In a telescopic robot arm, a lead screw drives a push tube. Its far end has to be joined to the plate that carries the elbow.
- Push tube: 22.2 mm outside, 1.6 mm wall, M20 × 1 thread inside its end.
- Elbow plate: its face stands 11.5 mm beyond the tube's end, square to the axis. Two M4 screws come through it, 5.5 mm to each side of the axis.
- Force: 1,100 N either way, peak 1,600. The screw's friction also twists the joint with up to 2.5 N m.
- A guard tube with a bore of 29.9 mm is slid over it at assembly.
- Greasy, shielded from rain.
- 60 a year.

Everything here lies round one axis, so the plug is turned from 6061-T6 bar and then tapped in a jig.

A 10 mm length of M20 × 1 thread screws into the tube, up to a 22 mm collar. The collar bears on the tube's end, so a push goes straight through and the thread works only in pull. A 2 mm relief beside the collar lets the thread run out.

The collar is 11.5 mm long and fills the gap to the elbow plate. Two M4 threads, 9 mm deep, face the plate. At the peak each screw pulls with 800 N. The twist adds 2.5 / 0.011 = 227 N sideways, which clamping takes. Two screws off the axis also keep the plug from turning.

They don't keep the tube from turning on the plug. One way round, the twist of 2.5 N m unscrews the M20 thread, and nothing in the plug's shape stops it. So this thread is degreased and set with medium thread locker at assembly. The twist is 250 N at the thread's 10 mm radius, over some 630 mm²: 0.4 MPa, where the locker holds several.

CAD program (FreeCAD, mm):

```python
"""Tube plug. z runs along the arm toward the elbow plate; the push tube ends at PUSH_END, z = 425. TUBE_END is the end of the arm's outer tube."""

import math
import FreeCAD as App
import Part
from FreeCAD import Vector

PITCH = {2.5: 0.45, 3: 0.5, 4: 0.7, 5: 0.8, 6: 1, 8: 1.25, 10: 1.5, 12: 1.75}
CORE = {2.5: 2.05, 3: 2.5, 4: 3.3, 5: 4.2, 6: 5, 8: 6.8, 10: 8.5, 12: 10.2}
TUBE_END = 430
COLLAR_T = 5
FOOT_RECESS = 1.5
SLIDE_END = TUBE_END + COLLAR_T
NUT_THREAD = (20, 1)
PUSH_END = 425
PLUG_SCREWS = 11


def sin(degrees):
    return math.sin(math.radians(degrees))


def cos(degrees):
    return math.cos(math.radians(degrees))


def polar(radius, angle):
    return radius * cos(angle), radius * sin(angle)


def ring(pcd, count, start=0):
    return [polar(pcd / 2, start + k * 360 / count) for k in range(count)]


def top(points, z):
    """Places on a face that looks up."""
    return [Vector(x, y, z) for x, y in points]


def contour(profile):
    """Points (diameter, z) of a turned profile; a third number chamfers that corner."""
    points = []
    for k, (d, z, *bevel) in enumerate(profile):
        for other in (profile[k - 1], profile[(k + 1) % len(profile)]) if bevel else ():
            length = math.hypot((other[0] - d) / 2, other[1] - z)
            points.append((d + (other[0] - d) * bevel[0] / length, z + (other[1] - z) * bevel[0] / length))
        points += [] if bevel else [(d, z)]
    return points


def half_section(profile):
    points = [Vector(d / 2, 0, z) for d, z in contour(profile)]
    return Part.Face(Part.makePolygon(points + points[:1]))


def spin(profile):
    """Revolves a profile about z."""
    return half_section(profile).revolve(Vector(0, 0, 0), Vector(0, 0, 1), 360)


def tapped(shape, places, m, depth):
    """Blind threads, drilled two and a half pitches deeper."""
    down = Vector(0, 0, -1)
    for place in places:
        shape = shape.cut(Part.makeCylinder(m / 2, depth, place, down))
        shape = shape.cut(Part.makeCylinder(CORE[m] / 2, depth + 2.5 * PITCH[m], place, down))
    return shape


# The M20 x 1 thread is degreased and set with medium thread locker, or the lead screw's twist could undo it
PLUG_SPAN = (PUSH_END - 12, SLIDE_END + FOOT_RECESS)
PLUG_RELIEF = (NUT_THREAD[0] - 1.6, PUSH_END - 2, PUSH_END)
PLUG_PROFILE = [
    (0, PLUG_SPAN[0]),
    (NUT_THREAD[0], PLUG_SPAN[0], 0.8),
    (NUT_THREAD[0], PLUG_RELIEF[1]),
    (PLUG_RELIEF[0], PLUG_RELIEF[1]),
    (PLUG_RELIEF[0], PLUG_RELIEF[2]),
    (22, PUSH_END),
    (22, PLUG_SPAN[1], 0.3),
    (0, PLUG_SPAN[1]),
]

plug = spin(PLUG_PROFILE)
plug = tapped(plug, top(ring(PLUG_SCREWS, 2, 90), PLUG_SPAN[1]), 4, 9)

result = plug
Part.show(result)
```
